A lidar and a camera stand on a flat metal plate in the nose of a robotic mower, and this hood covers both against sun and spray without touching either. Datum is the lidar's centre on the plate. The lidar has a base of 65 x 65 x 25 mm, its upright corners rounded by 9 mm, and above it a column 42 mm in diameter, which must stay free. The camera's lens is 12 mm across, on an axis 11 mm above the plate, and ends 67.5 mm ahead; a cover glass of 14 x 1 mm belongs in front of it. Threads M3 in the plate lie 12 mm ahead at ±44 mm. Cooling ribs 6 mm high stand on the plate along both sides, the nearest 38.8 mm from the middle; round each thread they leave a gap from 20 to 4 mm ahead. The lidar's 4 mm cable leaves to the rear, 12 mm up. The surrounding cover has an opening from 74 mm ahead to 38 mm behind, ±38.5 mm wide, and its skin climbs from about 7 to 52 mm above the plate. We need 60,000 a year.

The hood has to look like part of the sloping nose, so its top rises by 16 degrees to the rear, from 21 to 52 mm above the plate. Its plan is 108 x 75 mm at the foot, and the walls lean in by 0.6 degrees for the mould. At the height of the skin that leaves 1.1 to 1.5 mm at the sides of the opening, 1.5 mm at the back and 3 mm in front. Black ASA suits a small part in full sun; moulding gives the slope, the recess and the lugs in one piece. Walls are 2.2 mm and the top edge is rounded by 3 mm.

A 43.5 mm hole leaves 0.75 mm all round the lidar's column. In front, a 14.1 mm recess, 0.9 mm deep, takes the glass almost flush with the face, and a 10 mm hole behind it leaves a ledge for glue. A slide in the mould forms both.

Two lugs 2.5 mm thick stand outside the walls, over the threads and beside the lidar's base. A notch in the back wall lets the cable out.

The part in CadQuery (millimetres):

```python
"""Lidar bezel. x points to the rear, y to the right and z up; the lidar's centre on the plate lies at (-438, 0, 176)."""

from math import cos, radians, tan
import cadquery as cq

thin_wall = 2.5
bezel_plan, bezel_front_z, bezel_slope = (-509, -401, -37.5, 37.5, 12), 197, 16  # plan: x0, x1, y0, y1, radius
lidar_x, sink_z, sink_t = -438, 172, 4
bezel_screws = [(-450, 44), (-450, -44)]
camera_z = 187
window_x = bezel_plan[0] + 1
seat = sink_z + sink_t


def bezel_body(depth=0):
    """The bezel's drafted body with its sloping top, moved inward by depth."""
    x0, x1, y0, y1, r = bezel_plan
    bottom = seat - depth

    def section(z):
        inset = depth + (z - bottom) * tan(radians(0.6))
        plan = cq.Sketch().rect(x1 - x0 - 2 * inset, y1 - y0 - 2 * inset).vertices().fillet(r - inset)
        return plan.moved(cq.Location(cq.Vector((x0 + x1) / 2, (y0 + y1) / 2, z)))

    rise = tan(radians(bezel_slope))
    front_z = bezel_front_z - depth / cos(radians(bezel_slope))
    side = [(x0 - 20, 100), (x0 - 20, front_z - 20 * rise), (x0 + 140, front_z + 140 * rise), (x0 + 140, 100)]
    below_slope = cq.Workplane("XZ").polyline(side).close().extrude(60, both=True)
    return cq.Workplane("XY").placeSketch(section(bottom), section(240)).loft(ruled=True).intersect(below_slope)


bezel = bezel_body().faces(">Z").edges().fillet(3)

# screw ears, from inside the wall to 5 beyond the screws
for x, y in bezel_screws:
    inner, outer = y * 0.7, y + (5 if y > 0 else -5)
    ear = (
        cq.Workplane("XY", origin=(x, (inner + outer) / 2, seat))
        .rect(10, abs(outer - inner))
        .extrude(thin_wall)
        .edges("|Z")
        .fillet(2)
    )
    bezel = bezel.union(ear)

bezel = bezel.cut(bezel_body(2.2).faces(">Z").edges().fillet(1.1))

lidar_hole = cq.Workplane("XY", origin=(lidar_x, 0, 200)).circle(43.5 / 2).extrude(40)
screw_holes = cq.Workplane("XY", origin=(0, 0, seat)).pushPoints(bezel_screws).circle(3.3 / 2).extrude(5)
bezel = bezel.cut(lidar_hole).cut(screw_holes)

# the lidar's cable
cable_notch = (
    cq.Workplane("YZ", origin=(-410, 0, 0))
    .polyline([(-8, seat - 1), (8, seat - 1), (6, 197), (-6, 197)])
    .close()
    .extrude(15)
    .edges("|X and >Z")
    .fillet(4)
)
bezel = bezel.cut(cable_notch)

camera_side = cq.Workplane("YZ", origin=(-520, 0, camera_z))
camera_hole = camera_side.circle(10 / 2).extrude(20)
camera_window = camera_side.circle(14.1 / 2).extrude(window_x + 520)
bezel = bezel.cut(camera_hole).cut(camera_window)

result = bezel
```
